The motor that turns a large robot about its floor axis drives a wheel beside it. Design the driving gear, to be removed together with the motor.

- Wheel: module 2.5, 100 teeth, 20° pressure angle, 25 mm wide, centre distance 160 mm. It lies 45 to 70 mm below the motor's flange face.
- Motor shaft: 35 h6, with a 10 mm key; it runs from a shoulder at 6 mm to its end at 70 mm, which has an M12 thread.
- The motor is lowered through an 86 mm hole.
- Peak torque 59 N m, speed up to 2,940 rpm, both directions, in grease.
- Our shop can't finish teeth after hardening; a gear shop can.
- 1,500 a year.

At 160 mm centres, module 2.5 gives 128 teeth in all, so the pinion has 28. Its tips measure 75 mm and pass the 86 mm hole.

The teeth are 27 mm wide, from 44 to 71 mm, and overlap the wheel by 1 mm at each side. A 54 mm hub, 38 long, carries them down from the shaft's shoulder. The pinion ends 1 mm beyond the shaft, so a screw and washer clamp the gear and not the shaft's end. It slides onto the key by hand, which makes the motor easy to change.

The tooth force is 59 / 0.035 = 1,690 N. Over 25 mm of contact that bends the teeth with 1,690 / (25 × 2.5 × 0.35) = 77 MPa.

The pitch line runs at 10.8 m/s, so accuracy and wear matter more than strength. The gear is hobbed from 16MnCr5 with a little left on the flanks and case-hardened. Bore and face are ground, and the flanks are honed outside from these.

CAD program (CadQuery, mm):

```python
"""J1 pinion, for the robot's floor axis.

z = 0 is the hub's end on the shaft's shoulder, 6 mm below the motor's flange face; z points down, away from the motor.
"""

import math
import cadquery as cq

LEAD = 0.5  # lead-in of seats and spigots
KEYWAY = (10, 3.3)  # width and hub depth for DIN 6885 keys
BACKLASH = 0.05  # times the module

module, teeth, width, bore, hub_d, hub = 2.5, 28, 27, 35, 54, 38


def polar(radius, angle):
    return radius * math.cos(math.radians(angle)), radius * math.sin(math.radians(angle))


def flank(module, teeth, radius, backlash):
    """Half the angle that an involute tooth spans at a radius."""
    involute = lambda angle: math.tan(angle) - angle
    base = module * teeth / 2 * math.cos(math.radians(20))
    return math.degrees((math.pi / 2 - backlash) / teeth + involute(math.radians(20)) - involute(math.acos(min(base / radius, 1))))


def toothed(module, teeth, start, end):
    """A wheel with involute teeth."""
    radii = [module * (teeth / 2 + step) for step in (-1.25, -0.8, -0.2, 0.4, 1)]
    spans = [flank(module, teeth, r, BACKLASH) for r in radii]
    section = cq.Workplane("XY", origin=(0, 0, start)).moveTo(*polar(radii[0], -spans[0]))
    for k in range(teeth):
        middle = 360 * k / teeth
        rising, falling = [[polar(r, middle + side * span) for r, span in zip(radii, spans)] for side in (-1, 1)]
        if k:
            section = section.lineTo(*rising[0])
        section = (
            section.spline(rising[1:], includeCurrent=True)
            .threePointArc(polar(radii[-1], middle), falling[-1])
            .spline(falling[-2::-1], includeCurrent=True)
        )
    return section.close().extrude(end - start)


key_width, key_depth = KEYWAY
keyway = cq.Workplane("XY").box(bore / 2 + key_depth, key_width + 0.02, hub + width, centered=(False, True, False))

wheel = (
    cq.Workplane("XY")
    .circle(hub_d / 2)
    .extrude(hub)
    .union(toothed(module, teeth, hub, hub + width))
    .cut(cq.Workplane("XY").circle(bore / 2).extrude(hub + width))
    .edges(cq.selectors.RadiusNthSelector(0))
    .chamfer(LEAD)
    .cut(keyway)
)

result = wheel
```
